The side panel of a forest vehicle's engine housing ends in a plain upright edge, with no flange. Boots and branches push at its lower corner. This part reinforces that edge from outside. Datum: the panel's lower rear corner, forward and up positive.

- Panel: steel sheet, 3.04 mm thick, 516 mm high at this edge.
- An inner wall supports the panel from 92.5 mm upwards. Below that, the last 30 mm before the edge hang free.
- The hull's sloping side passes 1 mm inside the panel's lower edge.
- Louvres begin 104 mm forward of the edge.
- On the vehicle's right side an air inlet, a tube 60 mm in diameter, stands out from the panel. Its middle is 80 mm forward and 221 mm up.
- A removable side box begins 10 mm behind the edge, and must come off freely.
- Load: 500 N inward at the lower edge.
- Rain, mud and scraping twigs.
- The company needs 40 a year, for both sides of the vehicle.

The free corner is a short cantilever: 500 N × 92.5 mm = 46 Nm. Alone, a 40 mm strip of the bare sheet would see 46,250 / (40 × 3.04² / 6) = 750 MPa, and fold. But it meets the hull after 1 mm, at 3 × 210,000 × 3.04 × 1 / (2 × 92.5²) = 110 MPa. So the bare sheet would hold, but each push would rub paint off the edge and the hull.

A flat bar, 40 mm wide and 6.35 mm thick, takes the whole load at 46,250 / (40 × 6.35² / 6) = 172 MPa, below the 235 MPa of S235. It needs no help from the sheet. It gives about 500 × 92.5³ / (3 × 210,000 × 40 × 6.35³ / 12) = 0.7 mm, so the edge hardly reaches the hull.

It is 395 mm long and starts 5 mm above the panel's lower edge, which leaves room for a weld round its end. Most of its length lies above 92.5 mm, where the inner wall backs it and the moment goes back into the housing.

At 40 mm wide, and flush with the panel's edge, it stays well clear of the louvres and 10 mm clear of the air inlet's tube. The bar is laser-cut, with 3 mm corner radii. Its edges are broken by 0.3 mm, so that paint holds on them where twigs scrape along.

CAD program (build123d, mm):

```python
"""Side post. y points up, and z outward from the panel's face.
The origin is 20 mm forward of the panel's lower rear corner and 5 mm above it."""

from math import radians, sin, tan
from build123d import *

HULL = 6.35
EDGE_BREAK = 0.3


def level(z):
    return Plane.XY.offset(z)


def outline(points, plane):
    """A face through corners (u, v) or (u, v, radius)."""
    ends, edges = [], []
    for k, p in enumerate(points):
        here = Vector(p[:2])
        back, on = ((Vector(points[(k + step) % len(points)][:2]) - here).normalized() for step in (-1, 1))
        if len(p) == 2:
            ends.append((here, here))
            continue
        half = radians(back.get_angle(on)) / 2
        ends.append((here + back * (p[2] / tan(half)), here + on * (p[2] / tan(half))))
        edges.append(Edge.make_three_point_arc(ends[-1][0], here + (back + on).normalized() * (p[2] / sin(half) - p[2]), ends[-1][1]))
    edges += [Edge.make_line(a[1], b[0]) for a, b in zip(ends, ends[1:] + ends[:1]) if (a[1] - b[0]).length > 1e-5]
    return plane * Face(Wire(edges))


def plate(points, plane, t, mode=Mode.ADD):
    extrude(outline(points, plane), t, dir=plane.z_dir, mode=mode)


def oblong(u, v, length, height, r=None):
    return [(u + a * length / 2, v + b * height / 2, *([r] if r else [])) for a, b in ((-1, -1), (1, -1), (1, 1), (-1, 1))]


def block(x0, x1, y0, y1, z0, z1, r=None, mode=Mode.ADD):
    plate(oblong((x0 + x1) / 2, (y0 + y1) / 2, abs(x1 - x0), abs(y1 - y0), r), level(z0), z1 - z0, mode)


def break_edges(sheet, edge, shortest=0):
    """Chamfers the rims of both faces of a flat or folded sheet. Edges under shortest, at closed corners and screw holes, are drawn square"""
    beside = {}
    for face in sheet.faces():
        for rim in face.edges():
            beside.setdefault(rim, []).append(face)
    skins = list(sheet.faces().sort_by(SortBy.AREA)[-2:])
    for face in skins:
        for rim in face.outer_wire().edges():
            skins += [other for other in beside[rim] if other not in skins and other.normal_at(rim @ 0.5).dot(face.normal_at(rim @ 0.5)) > 0.9999]
    if edge:
        chamfer([rim for rim, faces in beside.items() if len(faces) == 2 and (faces[0] in skins) != (faces[1] in skins) and rim.length > shortest], edge)


edge = EDGE_BREAK

with BuildPart() as post:
    block(-20, 20, 0, 395, 0, HULL, 3)
    break_edges(post, edge)

result = post.part
```
